The cable loop in a robot's base needs a skirt against knocks and dirt. Two pieces of one shape close the sides, 156.5° each, and meet in front. A third, 47° wide and starting at height 238, closes the rear. Please design the side piece; we need 1,000 a year.

Heights are from the foot's underside, radii from the turning axis.
- It is screwed to the base's conical rim: radius 408 at height 108, 405.4 at height 132. M6 threads sit at height 120, 74° either side of the piece's middle. A ledge lies under it at 108.
- The rear piece is joined by two M6 screws at heights 255.1 and 281.1.
- A disc of radius 415 turns overhead from height 338.
- Inside, conduits reach radius 381, and a shelf reaches 384 at height 257.

It carries no load, but must come off without lifting the robot.

The rim is a cone, so the skirt simply carries on its taper: outside radius 410 at the bottom, 386 at height 334. That leaves the cone 4 mm under the turning disc and about as much to the conduits. The end flanges stand square to the sheet, so they rise outward to height 335.6 and leave 2.4 mm under the disc.

I use 2 mm S235, laser-cut, rolled to the cone, then flanged, as a flange would not pass the rolls, and powder coated. There is no room inside for joints, so the end flanges turn outward, with a flat 16 mm wide, each with two 6.6 mm holes at heights 255.1 and 281.1. The program sets them out at 254 and 280 on the cone, and the flange's rise adds 1.1 mm. All screws are then reached from outside and the piece pulls off sideways.

Holes and flanges mirror about the middle, so one shape serves left and right. The sheet stops 0.5 mm above the ledge. Each cone is 1.35° shorter than its sector, and the flanges fill that gap.

CAD program (CadQuery, mm):

```python
"""Side shroud."""

import math
import cadquery as cq

CLEAR = 6.6


def polar(r, degrees):
    return r * math.cos(math.radians(degrees)), r * math.sin(math.radians(degrees))


SHROUD_R, SHROUD_TOP_R, SHROUD_Z, SHROUD_TOP, SHROUD_THICK = 410, 386, 108, 334, 2
SHROUD_TAPER = (SHROUD_R - SHROUD_TOP_R) / (SHROUD_TOP - SHROUD_Z)
RIM_HIGH, RIM_SCREWS = 24, (-74, 74)  # the side segments are screwed to the rim near their ends
SEGMENT_ARC, SEGMENT_LOW = 156.5, SHROUD_Z + 0.5


def shroud_radius(z):
    return SHROUD_R - (z - SHROUD_Z) * SHROUD_TAPER


def rim_screw(degrees):
    """The seat of a screw on the shroud's outside."""
    x, y = polar(1, degrees)
    z = SHROUD_Z + RIM_HIGH / 2
    r = shroud_radius(z)
    return cq.Plane(origin=(r * x, r * y, z), xDir=(-y, x, 0), normal=(x, y, SHROUD_TAPER))


SEAM_GAP = 1.35  # degrees between two cones, filled by their flanges
SEAM_WIDE, SEAM_SCREWS = 16, (254, 280)
BEND_RADIUS = 2.5

# The conical sheet, centred on +x
arc = SEGMENT_ARC - SEAM_GAP
dr, dz = polar(SHROUD_THICK, math.degrees(math.atan(SHROUD_TAPER)))
low, high = (shroud_radius(SEGMENT_LOW), SEGMENT_LOW), (SHROUD_TOP_R, SHROUD_TOP)
shroud = (
    cq.Workplane("XZ")
    .polyline([low, high, (high[0] - dr, high[1] - dz), (low[0] - dr, low[1] - dz)])
    .close()
    .revolve(arc, (0, 0), (0, 1))
    .rotate((0, 0, 0), (0, 0, 1), -arc / 2)
)

# A seam flange, drawn flat with its bent edge along x
slant = math.hypot(1, SHROUD_TAPER)
length = (SHROUD_TOP - SEGMENT_LOW) * slant
angle = 90 - SEAM_GAP / 2
bend = (
    cq.Workplane("XZ")
    .rect(length, SHROUD_THICK, centered=False)
    .revolve(angle, (0, -BEND_RADIUS), (-1, -BEND_RADIUS))
)
flange = (
    cq.Workplane("XY")
    .rect(length, SEAM_WIDE, centered=False)
    .pushPoints([((z - SEGMENT_LOW) * slant, SEAM_WIDE / 2) for z in SEAM_SCREWS])
    .circle(CLEAR / 2)
    .extrude(SHROUD_THICK)
    .edges("|Z and >Y")
    .fillet(4)
    .rotate((0, 0, -BEND_RADIUS), (1, 0, -BEND_RADIUS), -angle)
    .union(bend)
)

# The sheet's plane at the end of the segment: x runs up the slant, z points inward
x, y = polar(1, arc / 2)
seam = cq.Plane(
    origin=(low[0] * x, low[0] * y, SEGMENT_LOW),
    xDir=(-SHROUD_TAPER * x, -SHROUD_TAPER * y, 1),
    normal=(-x, -y, -SHROUD_TAPER),
)
flange = cq.Workplane(obj=flange.val().moved(cq.Location(seam)))
shroud = shroud.union(flange).union(flange.mirror("XZ"))

for a in RIM_SCREWS:
    shroud = shroud.cut(
        cq.Workplane(rim_screw(a))
        .workplane(offset=-2 * SHROUD_THICK)
        .circle(CLEAR / 2)
        .extrude(2 * SHROUD_THICK + 1)
    )

result = shroud
```
